Design the clip-on carrier that holds a 112 g processor under a cooler's base while both are lowered onto the socket. V-0 plastic, 30,000 a year.

Datum: centre of the base's underside, z up.

- Processor: board 56.5 (x) x 76 x 1.9 mm, top at z = -2.7; lid 51 x 69 mm above it, with a ledge 2 mm wide at z = -1.7 along each long side. Notches 2.4 wide and 1.6 deep at x = -25, both ends. Grease sticks the lid to the cooler; a screwdriver must reach the lid's side.
- Base, 80 x 108 mm: catching ledges at z = 4 behind edges at (30.5, 52.5) and (-30.5, -52.5), and round holes of 6.8 mm at (35, -47) and 5.8 mm at (-35, 47), each with a ledge at z = 4, 7.4 mm wide, from the hole to the nearer end. At the two edges the base is cut back to y = 52.5 beyond x = 26.5, and to y = -52.5 beyond x = -26.5, with its corners chamfered 3 mm.
- Socket posts come up through those holes and need bores of 4.2 and 3.2 mm.
- M4 studs come up at (±35, 0), (34.5, 47.5) and (-34.5, -47.5). The nuts on the last two reach down to z = -1.5, with retaining rings 7.4 mm across; the others end at z = 0.
- Limits: z = -7 to 13, but 7.7 at the front latch, under a fan.

No clamp load may pass through it. Fingers release it. Nothing may fit reversed.

PC-ABS V-0 is tough enough for repeated snapping. The carrier is a 1.5 mm frame, 79 x 108 mm, hung 0.2 mm below the base so that the clamp load misses it. Its sides are cut back to clear the middle studs.

A hook at each end snaps 0.8 mm under the processor. Two latches and two barbed prongs catch 0.7 mm over the base's ledges, with 0.7 mm of height to spare so that all four click even if a corner lags. Such short arms would be stiff, so each stands on a narrow bridge beside an opening and swings as the bridge twists. A window at each barb lets the mould form it without slides.

Ribs enter both notches, so a reversed processor stays out. The split posts are 6.4 and 5.4 mm across, so the large one will not enter the small hole. Spines beside the window carry the push out to the corners, and a 6 mm slot in one rail admits the screwdriver. Snap forces are to be tested.

The model, in FreeCAD:

```python
"""Carrier; heights count from its top face, 0.2 mm below the base's underside."""

import math
import FreeCAD as App
import Part
from FreeCAD import Vector

BASE_W = 80
BASE_L = 108
DECK = 6.5  # underside above the tips of the carrier's hooks
STEP_Z = 4
CUT_Y = 52.5
CORNER_NUT = (34.5, 47.5)
POST_AT = (35, -47)
POST_HOLES = (6.8, 5.8)
PLATE_T = 1.2
PLATE_SUNK = 0.6
GREASE_T = 0.1
CARRIER_T, CARRIER_X, RAIL_X, PAD_Y = 1.5, 39.5, 31.8, 34
HANG = 0.2  # below the base, so that it takes none of the clamp load
CPU_W, CPU_L, CPU_T, LID_W, LID_L, LID_T = 56.5, 76, 1.9, 51, 69, 2  # LGA3647 package
KEY_AT, KEY_W, KEY_DEPTH = -25, 2, 1.6  # a key at each end enters a notch of the package, both on the side of pin 1
CPU_TOP = PLATE_SUNK - PLATE_T - GREASE_T
PLAY, REST_GAP = 0.2, 0.1  # beside the package and the base, and over the package
LATCH_X, LATCH_W, LATCH_T, LATCH_H = 30.5, 3, 1.3, 7.5  # the front one ends below the fan's corner
LATCH_CATCH, HOOK_CATCH = 0.7, 0.8  # reach of the barbs
LATCH_PLAY, HOOK_PLAY = 0.7, 0.1  # along z; the corners lag when the sink is pressed on, and must still click
PRONG_W, PRONG_H, SHELL_H, SHELL_TIP = 3.8, 7.8, 10, 1  # split posts round the socket's guide posts
HOOK_W, HOOK_T = 4.6, 1.4  # hooks that snap under the package
LATCH_SPAN, HOOK_SPAN, HOOK_BRIDGE, SLOT_W = 4.4, 20, 1.9, 1  # each latch and hook stands on a bridge that twists
PRONG_SPAN, PRONG_BRIDGE, PRONG_WRAP = 7, 1.5, 0.7  # the prong and its bridge reach so far round the bore
PIN_1_CHAMFER, REST_X, REST_W = 4.5, 11.5, 5
SPINE_W, SPINE_Y = 2.2, 52.5  # a rib under each rail lies over the package's rim and runs on to the latches
BRACE = (30, -39), (33, -43.4)  # middle and end of a rib from each spine to a split post
PRY_Y, PRY_W = -14, 6  # slot for a screwdriver that breaks the grease's bond at the lid's ledge
FENCES = [(38.3, 39.5, 51.6, 54, 5), (36.5, 39.5, 52.8, 54, 5), (-35, -33, -54, -52.8, 3)]  # x, x, y, y, height
KEY_WALL_X, SIDE_WALL_Y, RIBS_Y = (-28, -24), (-32, -27), [(-47.5, -44), (35, 38.5)]
GUIDE_DS, STUD_HOLE = (4.2, 3.2), 8.2  # holes for the large and small guide post, and for the corner nuts
CATCH_Z = HANG + STEP_Z + LATCH_PLAY
PACKAGE_Z = HANG + CPU_TOP - LID_T
HOOK_Z = PACKAGE_Z - CPU_T - HOOK_PLAY


def block(x0, x1, y0, y1, z=0, height=-CARRIER_T):
    """A block from its limits, that extends by height from z."""
    return Part.makeBox(x1 - x0, y1 - y0, abs(height), Vector(x0, y0, min(z, z + height)))


def tapered(x0, x1, y0, y1, z, height, taper):
    """A block whose sides lean inwards by taper degrees, away from z."""
    x, y = (x1 - x0) / 2, (y1 - y0) / 2
    inset = abs(height) * math.tan(math.radians(taper))
    solid = Part.makeWedge(-x, 0, -y, inset - y, inset - x, x, abs(height), y, y - inset, x - inset)
    solid.Placement = App.Placement(
        Vector((x0 + x1) / 2, (y0 + y1) / 2, z), App.Rotation(Vector(1, 0, 0), math.copysign(90, height))
    )
    return solid


def slot(x, y, length, width, z=0, height=-CARRIER_T, angle=0):
    """A bar with round ends, centred on (x, y)."""
    r, h = width / 2, (length - width) / 2
    a, b, c, d = Vector(-h, -r, 0), Vector(h, -r, 0), Vector(h, r, 0), Vector(-h, r, 0)
    outline = Part.Wire([
        Part.LineSegment(a, b).toShape(),
        Part.Arc(b, Vector(h + r, 0, 0), c).toShape(),
        Part.LineSegment(c, d).toShape(),
        Part.Arc(d, Vector(-h - r, 0, 0), a).toShape(),
    ])
    solid = Part.Face(outline).extrude(Vector(0, 0, height))
    solid.Placement = App.Placement(Vector(x, y, z), App.Rotation(Vector(0, 0, 1), angle))
    return solid


def polygon(points):
    return Part.Face(Part.makePolygon(points + points[:1]))


def upright_edges(shape):
    return [edge for edge in shape.Edges if edge.BoundBox.ZLength > CARRIER_T / 2]


def rounded(shape):
    return shape.makeFillet(1, upright_edges(shape))


def half_turn(shape):
    return shape.rotated(Vector(0, 0, 0), Vector(0, 0, 1), 180)


def both_ends(shape):
    """A feature and its twin, half a turn about z."""
    return shape.fuse(half_turn(shape))


def turned(*points):
    """The body that an outline of (r, z) sweeps about z."""
    return polygon([Vector(r, 0, z) for r, z in points]).revolve(Vector(0, 0, 0), Vector(0, 0, 1), 360)


def barbed_arm(face, thickness, catch_at, catch, height, out=1):
    """Section (across, along) of an arm that stands on 0, with a barb that reaches past its face."""
    nose, back = face + out * (catch + PLAY), face - out * thickness
    return [(back, 0), (face - out * 0.05, 0), (face, catch_at), (nose, catch_at), (nose, catch_at + 0.3),
            (face - out * 0.05, height), (back + out * 0.15, height)]


def at_posts(feature):
    """A feature of the large post and its like at the small one; feature(radius of the post, radius of its bore)."""
    large, small = [
        feature(hole / 2 - PLAY, guide / 2).translated(Vector(*POST_AT, 0)) for hole, guide in zip(POST_HOLES, GUIDE_DS)
    ]
    return large.fuse(half_turn(small))


def disc(radius, x=0, y=0):
    return Part.makeCylinder(radius, CARRIER_T, Vector(x, y, -CARRIER_T))


def prong_window(post, bore):
    return block(0.25 - PRONG_W / 2, PRONG_W / 2 - 0.25, -10, 0).cut(disc(post - 0.05))


def prong_slots(post, bore):
    """The guide post's hole, and a slot each side of the bridge that carries the prong."""
    outer, inner = [
        slot(0, y, PRONG_SPAN, SLOT_W)
        for y in (PRONG_WRAP - bore - PRONG_BRIDGE - SLOT_W / 2, PRONG_WRAP - bore + SLOT_W / 2)
    ]
    return outer.cut(disc(post - 0.05)).fuse(inner).fuse(disc(bore))


def split_post(post, bore):
    """A barbed prong in front, and behind it a guide shell with a chamfered tip."""
    draft = SHELL_H * math.tan(math.radians(0.5))
    prong = turned(*barbed_arm(post, post - bore, CATCH_Z, LATCH_CATCH, PRONG_H)).common(
        tapered(-PRONG_W / 2, PRONG_W / 2, -6, PRONG_WRAP - bore, 0, PRONG_H, 4)
    )
    shell = turned(
        (bore, 0), (post, 0), (post - draft, SHELL_H - SHELL_TIP), (post - 0.5, SHELL_H), (bore + draft, SHELL_H)
    ).common(tapered(-4, 4, 0.3, 8, 0, SHELL_H, 6))
    return prong.fuse(shell)


def pry_slot(lap=0, z=0, height=-CARRIER_T):
    return block(-RAIL_X, -LID_W / 2 - PLAY, PRY_Y - PRY_W / 2 - lap, PRY_Y + PRY_W / 2 + lap, z, height)


end, edge_x, edge_y = BASE_L / 2, CPU_W / 2 + PLAY, CPU_L / 2 + PLAY
window_x, drop, rest = LID_W / 2 + PLAY, DECK - HANG - CARRIER_T, PACKAGE_Z + REST_GAP + CARRIER_T

latch = (
    polygon([Vector(-LATCH_W, y, z) for y, z in barbed_arm(CUT_Y + PLAY, LATCH_T, CATCH_Z, LATCH_CATCH, LATCH_H, -1)])
    .extrude(Vector(2 * LATCH_W, 0, 0))
    .common(tapered(-LATCH_W / 2, LATCH_W / 2, end - 5, end + 5, 0, LATCH_H, 2))
)
hook = (
    polygon([
        Vector(-HOOK_W, y, -CARRIER_T - z)
        for y, z in barbed_arm(edge_y, HOOK_T, -HOOK_Z - CARRIER_T, HOOK_CATCH, drop, -1)
    ])
    .extrude(Vector(2 * HOOK_W, 0, 0))
    .common(tapered(-HOOK_W / 2, HOOK_W / 2, edge_y - 5, edge_y + 5, -CARRIER_T, -drop, 2))
)
# a wall along the package's end, with a rib that enters its notch
key = tapered(*KEY_WALL_X, edge_y, edge_y + 1.4, -CARRIER_T, -drop, 2).fuse(
    tapered(KEY_AT - KEY_W / 2, KEY_AT + KEY_W / 2, edge_y - KEY_DEPTH, edge_y + 1.4, -CARRIER_T, -drop, 2)
)

# openings in the frame at the barbs
at_latch = block(LATCH_X - LATCH_SPAN / 2, LATCH_X + LATCH_SPAN / 2, CUT_Y - 1, CUT_Y + PLAY + 0.05)
at_hook = block(-HOOK_SPAN / 2, HOOK_SPAN / 2, CPU_L / 2 - 1.2, CPU_L / 2 + PLAY + 0.05)
# behind the hooks' bridges
bridge_y = edge_y + HOOK_BRIDGE + SLOT_W / 2
bridge_slots = both_ends(slot(0, bridge_y, HOOK_SPAN, SLOT_W))
stud_holes = both_ends(disc(STUD_HOLE / 2, *CORNER_NUT))

carrier = polygon([
    Vector(-CARRIER_X, PIN_1_CHAMFER - end, 0),
    Vector(PIN_1_CHAMFER - CARRIER_X, -end, 0),
    Vector(CARRIER_X, -end, 0),
    Vector(CARRIER_X, end, 0),
    Vector(-CARRIER_X, end, 0),
]).extrude(Vector(0, 0, -CARRIER_T))
carrier = carrier.makeFillet(
    1, [edge for edge in upright_edges(carrier) if edge.CenterOfMass.x * edge.CenterOfMass.y < 0]
)
carrier = (
    carrier.cut(both_ends(rounded(block(RAIL_X, BASE_W, -PAD_Y, PAD_Y))))
    .cut(rounded(block(-window_x, window_x, -LID_L / 2 - PLAY, LID_L / 2 + PLAY)))
    .cut(at_posts(prong_window))
    .cut(both_ends(at_latch))
    .cut(both_ends(at_hook))
    .cut(at_posts(prong_slots))
    .cut(bridge_slots)
    .cut(stud_holes)
    .cut(pry_slot())
)

# pads and spines over the package's rim, the floor of the pry slot, and ribs under the corners
(brace_x, brace_y), (brace_end_x, brace_end_y) = BRACE
brace_dx, brace_dy = brace_end_x - brace_x, brace_end_y - brace_y
brace = slot(
    brace_x, brace_y, 2 * math.hypot(brace_dx, brace_dy) + SPINE_W, SPINE_W,
    -CARRIER_T, rest, math.degrees(math.atan2(brace_dy, brace_dx))
)
pads = [
    block(x - REST_W / 2, x + REST_W / 2, y - 1, y + 1, -CARRIER_T, rest)
    for x in (-REST_X, REST_X)
    for y in (-(CPU_L - 4.5) / 2, (CPU_L - 4.5) / 2)
]
ribs = pads[0].multiFuse(pads[1:] + [
    both_ends(block(window_x, window_x + SPINE_W, -SPINE_Y, SPINE_Y, -CARRIER_T, rest)),
    pry_slot(2, -CARRIER_T, rest),
    both_ends(brace),
])
for y0, y1 in RIBS_Y:
    ribs = ribs.fuse(both_ends(block(CARRIER_X - 1, CARRIER_X, y0, y1, -CARRIER_T, rest)))

carrier = (
    carrier.fuse(ribs)
    .fuse(at_posts(split_post))
    .fuse(both_ends(latch.translated(Vector(LATCH_X, 0, 0))))
    .fuse(both_ends(hook))
    .fuse(key)
    .fuse(key.mirror(Vector(0, 0, 0), Vector(0, 1, 0)))
    .fuse(tapered(-edge_x - 1.8, -edge_x, *SIDE_WALL_Y, -CARRIER_T, -drop, 2))
)
for *limits, height in FENCES:  # at the stepped corners
    carrier = carrier.fuse(tapered(*limits, 0, height, 1))

result = carrier.removeSplitter()
Part.show(result)
```
